- The rear wall of a robot forearm's roll drive, one a year.
- Axes from the roll axis: x left, y up, z forward.
- Behind: two forearm plates 9.5 mm thick on edge, centred at x = ±34.9. Each has M5 threads at y = ±20 and holes for 4 mm dowels at y = ±10.
- Motor: behind the wall at y = −42.5; 42 mm across, boss 22 x 2, four M4 on 35 mm.
- Pinion on the motor's shaft: runs in a 17 x 26 x 5 bearing in this wall, with up to 1.2 kN shared with a second bearing in the front wall.
- Front wall: 40 mm ahead, six M4 on 116 mm. Its place must repeat, as it sets the gears' centres.
- Cover between the walls: 130 mm outside.
- Leads pass on the axis in a bush for a 14 mm hole. A sensor's lead of 2.5 mm passes at radius 47.5, 172 degrees. A terminal strip hangs behind at y = 44 on two M3, 42 mm apart.
- Bending from the hand: 38 N m.

Everything here is a hole pattern in one flat wall. It is laser-cut from 7.94 mm 6061-T6 as a 130 mm disc, flush with the cover, and then bored and reamed where position matters.

At y = −42.5 one axis serves motor and pinion. A 22 mm hole centres the motor's boss from behind, and a 25.99 mm seat, 5 mm deep, takes the bearing from the front. Cut on one centre, they keep the pinion in line with the shaft.

Two 6 mm dowels are pressed in on a 100 mm circle. They reach to the front wall and fix the gears' centres, so the M4 screws only clamp. Reamed 3.98 mm holes hold the forearm plates' dowels in the same way.

The M5 screws stand 40 mm apart in height, so 38 N m pulls 38/0.04/2 = 475 N on each. The hole for the sensor's lead is 9 mm, and the strip's two holes are tapped M3.

CAD program (build123d, mm):

```python
"""Drum back."""

from math import cos, radians, sin, tan
from build123d import *

T6 = 6.35
T8 = 7.94
T10 = 9.53
CLEAR = {3: 3.4, 4: 4.5, 5: 5.5, 6: 6.6, 8: 9}
EDGE = 0.5  # lead-in on turned edges, seats and reamed holes
TIGHT = {4: 3.98, 6: 5.98}
BEARINGS = {"6000": (10, 26, 8, 15.1), "6803": (17, 26, 5, 19.9), "6903": (17, 30, 7, 21.2), "6005": (25, 47, 12, 32),
            "6204": (20, 47, 14, 28.6), "6812": (60, 78, 10, 66), "2008": (20, 36, 8, 27.2)}
SEATS = {size: round(outside - (0.024 if outside > 30 else 0.014), 3) for size, (_, outside, *_) in BEARINGS.items()} | {"2008": 36.01}  # M7; H7 for the split ring
WRIST_MOTOR = (42, 52, 35.8, 50, 20, 22, 2, 35, 4, 10, 25)  # a spring brake lies under the encoder's cap
ARM_HALF = 47
SIDE_GAP = 1
ARM_IN = ARM_HALF - T6
LUG_OUT = ARM_IN - SIDE_GAP
FOREARM_BOLT = 20
FOREARM_PIN = 10
ROLL_R = 65
SHELL_PCD = 116
MODULE = 1.25
PINION_TEETH = 18
ROLL_TEETH = 50
ROLL_SENSOR = (47.5, 172)
ROLL_OFFSET = MODULE * (PINION_TEETH + ROLL_TEETH) / 2
ROLL_BORE = 14
STRIP_AT = (0, 44)
STRIP_BOLT = 21
UP, DOWN = (Align.CENTER, Align.CENTER, Align.MIN), (Align.CENTER, Align.CENTER, Align.MAX)
Z = Vector(0, 0, 1)


def at(x, y, z, way=Z, across=None):
    """A place whose z points along way."""
    return Plane((x, y, z), x_dir=across, z_dir=way).location


MIDDLE = [(0, 0)]


def at_all(points, z=0, way=Z):
    return [at(x, y, z, way) for x, y in points]


def polar(radius, angle):
    return (radius * cos(radians(angle)), radius * sin(radians(angle)))


def ring(pcd, count, start=0):
    return [polar(pcd / 2, start + 360 * k / count) for k in range(count)]


def corners(pitch, centre=(0, 0)):
    return sorted({(centre[0] + a * pitch[0] / 2, centre[1] + b * pitch[1] / 2) for a in (1, -1) for b in (1, -1)})


def rounded(points):
    """A face from corners (x, y) or (x, y, radius)."""
    ends = []
    for k, (x, y, *radius) in enumerate(points):
        corner = Vector(x, y)
        back, ahead = ((Vector(points[j][:2]) - corner).normalized() for j in (k - 1, (k + 1) % len(points)))
        half = radians(back.get_angle(ahead)) / 2
        run = radius[0] / tan(half) if radius else 0
        crown = corner + (back + ahead).normalized() * (radius[0] / sin(half) - radius[0]) if radius else None
        ends.append((corner + back * run, crown, corner + ahead * run))
    edges = []
    for (start, crown, end), following in zip(ends, ends[1:] + ends[:1]):
        edges += [Edge.make_three_point_arc(start, crown, end)] if crown else []
        edges += [Edge.make_line(end, following[0])]
    face = Face(Wire(edges))
    return face if face.normal_at().Z > 0 else -face


def broken(profile):
    """A turned profile of (radius, z); a third number chamfers that corner."""
    points = []
    for k, (r, z, *size) in enumerate(profile):
        for j in (k - 1, (k + 1) % len(profile)) if size else ():
            step = (Vector(profile[j][:2]) - Vector(r, z)).normalized() * size[0]
            points.append((r + step.X, z + step.Y))
        points += [] if size else [(r, z)]
    return points


def turned(profile):
    revolve(Plane.XZ * rounded(broken(profile)), Axis.Z)


def drilled(d, depth, places):
    with Locations(*places):
        Cylinder(d / 2, depth, align=DOWN, mode=Mode.SUBTRACT)


def through(d, points, z=200):
    drilled(d, 2 * z, [(x, y, z) for x, y in points])


def fitted(d, depth, places, blind=False):
    """Bored or reamed holes with a lead-in; a blind one ends in the drill's point."""
    with BuildPart() as hole:
        turned([(0, 0), (d / 2 + EDGE, 0), (d / 2, -EDGE), (d / 2, -depth), (0, -depth - 0.3 * d * blind)])
    with Locations(*places):
        add(hole.part, mode=Mode.SUBTRACT)


LUG_Y = LUG_OUT - T10 / 2
FOREARM_BOLTS = corners((2 * LUG_Y, 2 * FOREARM_BOLT))
FOREARM_PINS = corners((2 * LUG_Y, 2 * FOREARM_PIN))
SHELL_BOLTS = ring(SHELL_PCD, 6)
DRUM_PINS, ROLL_MOTOR = ring(100, 2, 20), (0, -ROLL_OFFSET)  # two long dowels fix the gears' centres


def motor_screws(motor, centre=(0, 0)):
    return [(centre[0] + x, centre[1] + y) for x, y in ring(motor[7], 4, 45)]


def pinion_seat(point, z, way=Z):
    """Behind the bearing, the same bore takes the motor's boss."""
    through(WRIST_MOTOR[5], [point])
    fitted(SEATS["6803"], BEARINGS["6803"][2], at_all([point], z, way))


with BuildPart() as plate:
    Cylinder(ROLL_R, T8, align=UP)
    pinion_seat(ROLL_MOTOR, T8)
    through(CLEAR[4], motor_screws(WRIST_MOTOR, ROLL_MOTOR) + SHELL_BOLTS)
    through(CLEAR[5], FOREARM_BOLTS)
    fitted(TIGHT[4], T8, at_all(FOREARM_PINS, way=-Z))
    fitted(TIGHT[6], T8, at_all(DRUM_PINS, T8))
    through(ROLL_BORE, MIDDLE)
    through(9, [polar(*ROLL_SENSOR)])
    through(3, corners((2 * STRIP_BOLT, 0), STRIP_AT))

result = plate.part
```
